A toy gecko's head is carried by its lower jaw, which joins head, chassis and back shell. Datum: x = 0 on the spine, y toward the tail, z up from the ground.

- Head: rests on the jaw's rim at z = 22, from the mouth's corner at y = -122.5 back to y = -86.5; 36 mm wide at y = -117. Two 3.5 mm posts at (±6.5, -111) end at z = 21.5 and take 1.7 mm tapping screws from below.
- Chassis: a deck with its top at z = 7.5. Tapping screws come up through it at (0, -96.5) and (0, -103.5).
- Back shell: a 4.4 mm post at (0, -81.3), ending at z = 20.5, takes a screw from below.
- Mouth floor: a separate plate 1.1 mm thick, falling forward at 24 degrees from the mouth's corner.
- Two pairs of 0.6 mm leads leave rearward at x = ±6.2.
- Load: 10 N on the snout, at y = -148.
- 200,000 a year.

This is a visible, sculpted cup that also carries the head, so it is moulded in ABS with 1 mm walls and drawn vertically.

Two bosses stand on the deck. Pressed down at the snout, the jaw tips over the front boss's edge at y = -105.8. If the neck screws gave no help, the rear joint would hold 10 x 42 / 24.5 = 17 N. That joint is a lug 7.4 mm wide with a 1 mm floor under the shell's post. Two gussets support it from below, and a 1.2 mm keel inside ties it to the neck bosses.

The head's posts drop into recesses 0.5 mm deep, which centre them. Wells from below let the driver reach their screws. The front rim is cut back along the 24 degree slope, and two ribs at x = ±7.4 carry the mouth floor. Notches about 2.8 mm wide and 3 mm deep in the rear rim pass the leads.

The part in FreeCAD (millimetres):

```python
"""Jaw."""

import math
import FreeCAD as App
import Part
from FreeCAD import Vector


def tan(angle):
    return math.tan(math.radians(angle))


def oblong(x0, x1, y0, y1, z):
    return Part.makePolygon([Vector(x0, y0, z), Vector(x1, y0, z), Vector(x1, y1, z), Vector(x0, y1, z), Vector(x0, y0, z)])


def around(centre, wide, long):
    return centre[0] - wide / 2, centre[0] + wide / 2, centre[1] - long / 2, centre[1] + long / 2


WALL = 1
DRAFT, SLIGHT_DRAFT = 1, 0.6
SIDES = (1, -1)
PILOT, PILOT_DEPTH, CLEAR, BOSS = 1.25, 5, 1.9, 3.6
WELL, WELL_BORE, WELL_FLOOR, SEAT = 5.8, 3.9, 1, 0.5  # a screw well, and the recess that centres a boss on it
NAPE_POST, NAPE_POST_D, NAPE_SEAT, NAPE_RIM = (0, -81.3), 4.4, 20.5, 1.5  # ties the jaw to the shell, so that shell and deck carry the head between them
PLAY = 0.2
LIP_Z = 22
JAW_LEVELS = {
    23: [(0, -150.5), (6.6, -148.5), (10.8, -140.5), (15, -129.3), (18, -117), (17.9, -106), (15.2, -95.5), (9.5, -88.5), (0, -86.5)],
    18: [(0, -150.1), (6.3, -148.1), (10, -140.2), (13.6, -129.2), (16.8, -117), (16.8, -106.2), (14.2, -96.2), (8.8, -89.8), (0, -88)],
    13.5: [(0, -149.5), (5.7, -147.6), (8.7, -140), (11.3, -129), (14.1, -117), (14.1, -106.6), (11.9, -97.5), (7.4, -92.2), (0, -90.6)],
    10.2: [(0, -148.6), (4.9, -146.8), (7.1, -139.7), (8.6, -129), (10.4, -117), (10.5, -107), (8.9, -99.4), (5.6, -95), (0, -93.8)],
    8: [(0, -146.4), (3.4, -145), (4.6, -139.3), (5.2, -129), (5.8, -117), (5.8, -107.5), (5, -101.5), (3.2, -98.6), (0, -98)]}
MOUTH_CORNER, GAPE = -122.5, 24  # the jaw falls away from here at this angle
MOUTH_T = 1.1
HEAD_POSTS, NECK_SCREWS = [(6.5, -111), (-6.5, -111)], [(0, -96.5), (0, -103.5)]
LEAD_NOTCH_X, LEAD_NOTCH_W, LEAD_NOTCH_H = 6.2, 3, 3  # the lamps' leads leave the jaw here
DECK_Z = 6.5
DECK_TOP = DECK_Z + WALL


def post(at, d, root, end, draft=DRAFT):
    """Round bosses or holes along Z, of diameter d at their end and wider toward their root."""
    height, posts = abs(end - root), []
    for x, y in at:
        base, axis = Vector(x, y, root), Vector(0, 0, end - root)
        if draft:
            posts.append(Part.makeCone(d / 2 + height * tan(draft), d / 2, height, base, axis))
        else:
            posts.append(Part.makeCylinder(d / 2, height, base, axis))
    return Part.makeCompound(posts)


def bore(at, d, z0, z1):
    return post(at, d, z0, z1, 0)


def pilot(at, mouth, floor):
    """Cored holes for tapping screws."""
    return post(at, PILOT, mouth, floor, SLIGHT_DRAFT)


def pad(outlines, z0, z1, draft):
    """Outlines (x0, x1, y0, y1) drawn at z0 and extruded to z1, narrowing by the draft."""
    inset = abs(z1 - z0) * tan(draft)
    return Part.makeCompound([
        Part.makeLoft([oblong(x0, x1, y0, y1, z0), oblong(x0 + inset, x1 - inset, y0 + inset, y1 - inset, z1)], True, True)
        for x0, x1, y0, y1 in outlines])


def across(outline, half=200):
    """A side view (y, z) extruded to both sides of the spine."""
    wire = Part.makePolygon([Vector(-half, y, z) for y, z in outline + outline[:1]])
    return Part.Face(wire).extrude(Vector(2 * half, 0, 0))


def stack(levels, wall=0.0):
    """A smooth cup through closed outlines, from its rim to its flat crown. Each level lists the points (x, y, z) of its +X half, from -Y to +Y.
    With a wall it is the room inside, which reaches past the rim."""
    rings = [[Vector(*p) for p in level] + [Vector(-x, y, z) for x, y, z in level[-2:0:-1]] for level in levels]
    up, last, wires = math.copysign(1, levels[-1][0][2] - levels[0][0][2]), len(rings) - 1, []
    for k, ring in enumerate(rings):
        points = []
        for i, point in enumerate(ring):
            out = (ring[(i + 1) % len(ring)] - ring[i - 1]).cross(rings[min(k + 1, last)][i] - rings[max(k - 1, 0)][i])
            out.normalize()
            out = out * up
            if k == 0:
                out = Vector(out.x, out.y, up / 3)
            elif k == last:
                out = Vector(out.x / 2, out.y / 2, up)
            points.append(point - out * wall)
        points = points[len(ring) // 2:] + points[:len(ring) // 2]
        curve = Part.BSplineCurve()
        curve.interpolate(Points=points, PeriodicFlag=True, Parameters=[float(i) for i in range(len(ring) + 1)])
        wires.append(Part.Wire([curve.toShape()]))
    return Part.makeLoft(wires, True, False, False, 8)


def at_heights(levels):
    return [[(x, y, z) for x, y in outline] for z, outline in levels.items()]


MOUTH = App.Placement(Vector(0, MOUTH_CORNER, LIP_Z), App.Rotation(Vector(1, 0, 0), GAPE))


def jaw_body(wall=0.0):
    return stack(at_heights(JAW_LEVELS), wall)


def jaw_outside():
    half, floor = NAPE_POST_D / 2 + NAPE_RIM, NAPE_SEAT - WELL_FLOOR
    gussets = pad([(side * (half - 0.7) - 0.6, side * (half - 0.7) + 0.6, -92, NAPE_POST[1]) for side in SIDES], LIP_Z, 13, DRAFT / 2)
    gussets = gussets.common(across([(-92, LIP_Z), (-92, 13), (NAPE_POST[1] - 1, floor), (NAPE_POST[1] - 1, LIP_Z)]))
    outside = jaw_body()
    outside = outside.fuse(post([NAPE_POST], 2 * half, LIP_Z, floor, 0))  # the lug under the shell's nape
    outside = outside.fuse(Part.makeBox(2 * half, NAPE_POST[1] + 90, LIP_Z - floor, Vector(-half, -90, floor)))
    outside = outside.fuse(gussets)
    outside = outside.cut(bore([NAPE_POST], CLEAR, floor, LIP_Z))
    outside = outside.fuse(post(NECK_SCREWS, BOSS + 1, 12, DECK_TOP))
    outside = outside.cut(pilot(NECK_SCREWS, DECK_TOP - 1, DECK_TOP + PILOT_DEPTH + 0.5))
    outside = outside.cut(post(HEAD_POSTS, WELL_BORE, 0, LIP_Z - SEAT - WELL_FLOOR, DRAFT / 2))
    return outside.cut(bore(HEAD_POSTS, CLEAR, 15, LIP_Z))


def jaw_hollow():
    hollow = jaw_body(WALL)
    hollow = hollow.fuse(across([(0, 80), (0, LIP_Z), (MOUTH_CORNER, LIP_Z), (-170, LIP_Z - (170 + MOUTH_CORNER) * tan(GAPE)), (-200, 0), (-200, 80)]))
    hollow = hollow.fuse(pad([around((side * LEAD_NOTCH_X, -88), LEAD_NOTCH_W, 8) for side in SIDES], LIP_Z + 1, LIP_Z - LEAD_NOTCH_H, 5))
    hollow = hollow.fuse(post([NAPE_POST], NAPE_POST_D + PLAY / 2, LIP_Z + 1, NAPE_SEAT, 0))
    # a keel from the lug to the neck's bosses
    keel = pad([(-0.6, 0.6, NECK_SCREWS[1][1], -86)], 7, LIP_Z, DRAFT / 2)
    keel = keel.common(across([(NECK_SCREWS[1][1], 7), (NECK_SCREWS[1][1], 13), (NECK_SCREWS[0][1], 13), (-87.2, LIP_Z - 0.5), (-87.2, 7)]))
    hollow = hollow.cut(keel)
    hollow = hollow.cut(post(NECK_SCREWS, BOSS, 5, DECK_TOP + PILOT_DEPTH + 1.5))
    hollow = hollow.cut(post(HEAD_POSTS, WELL, 5, LIP_Z, DRAFT / 2))
    hollow = hollow.fuse(post(HEAD_POSTS, BOSS + 0.1, LIP_Z + 1, LIP_Z - SEAT, 0))
    # the floor of the mouth lies on two ribs
    ribs = pad([(side * 7.4 - 0.6, side * 7.4 + 0.6, MOUTH_CORNER - 13, MOUTH_CORNER - 3) for side in SIDES], 8, LIP_Z, DRAFT / 2)
    ribs = ribs.cut(Part.makeBox(60, 50, 20 + MOUTH_T, Vector(-30, -40, -MOUTH_T)).transformed(MOUTH.toMatrix()))
    return hollow.cut(ribs)


outside = jaw_outside()
hollow = jaw_hollow()

result = outside.cut(hollow).removeSplitter()
Part.show(result)
```
